Keep air from leaking along the push rod of a spray gun's air valve. The rod is 2.5 mm thick, smooth stainless, and slides up to 13 mm at every pull of the trigger, many thousand times a year.

Positions run along the rod, in mm, from a datum 4.5 mm behind the front end of its housing, with the pressure on the higher side. The housing has a 5.25 mm bore down to a step at 2.5, then a 4 mm recess to 4.5, then a 2.6 mm guide bore. A screw with a flat 5.1 mm end and a 2.6 mm bore comes from the front and can press at 1.54; it can be tightened further later. Air reaches the seal at 2 bar in use and 7 bar at most, with traces of oil and thinner. The finger must hardly feel the friction. One per gun, 8,000 guns a year.

A sliding seal that thinner can reach, with little friction, points to PTFE. The ring is turned from rod, which needs no mould.

It has two zones. The flange, 5.2 mm across and 1 mm thick, sits on the step and is clamped by the screw with 0.04 mm of squeeze, so nothing leaks round the outside. Its own bore is 2.7 mm, clear of the rod, so that clamping doesn't pinch it.

The lip does the sealing. It is 1.5 mm long and 3.5 mm outside, with a 2.46 mm bore, 0.04 mm under the rod. Its wall is only 0.52 mm thick, and 0.25 mm of space is left round it in the recess. Air fills that space and presses the lip on the rod, so the grip rises with the pressure and stays light without it.

The part in CadQuery (millimetres):

```python
"""Stem seal."""

from math import radians, tan
import cadquery as cq

POINT = 118
CONE = tan(radians(90 - POINT / 2)) / 2  # depth of a drill's point per mm of diameter
STEM_D = 2.5
SEAL_FLOOR = 2.5
STEM_SEAL = [(5.2, SEAL_FLOOR - 1), (5.2, SEAL_FLOOR), (3.5, SEAL_FLOOR), (3.5, SEAL_FLOOR + 1.5)]
STEM_SEAL_HOLES = [(2.7, SEAL_FLOOR - 1, SEAL_FLOOR - 0.2), (STEM_D - 0.04, SEAL_FLOOR - 1, SEAL_FLOOR + 2)]


def turned(outline):
    """Revolves an outline of (diameter, z) about z, closed on the axis."""
    corners = [(0, outline[0][1])] + [(d / 2, z) for d, z in outline]
    if outline[-1][0]:
        corners.append((0, outline[-1][1]))
    return cq.Workplane("XZ").polyline(corners).close().revolve(360, (0, 0, 0), (0, 1, 0))


seal = turned(STEM_SEAL)
for d, start, end in STEM_SEAL_HOLES:
    seal = seal.cut(turned([(d, start), (d, end), (0, end + d * CONE)]))

result = seal
```
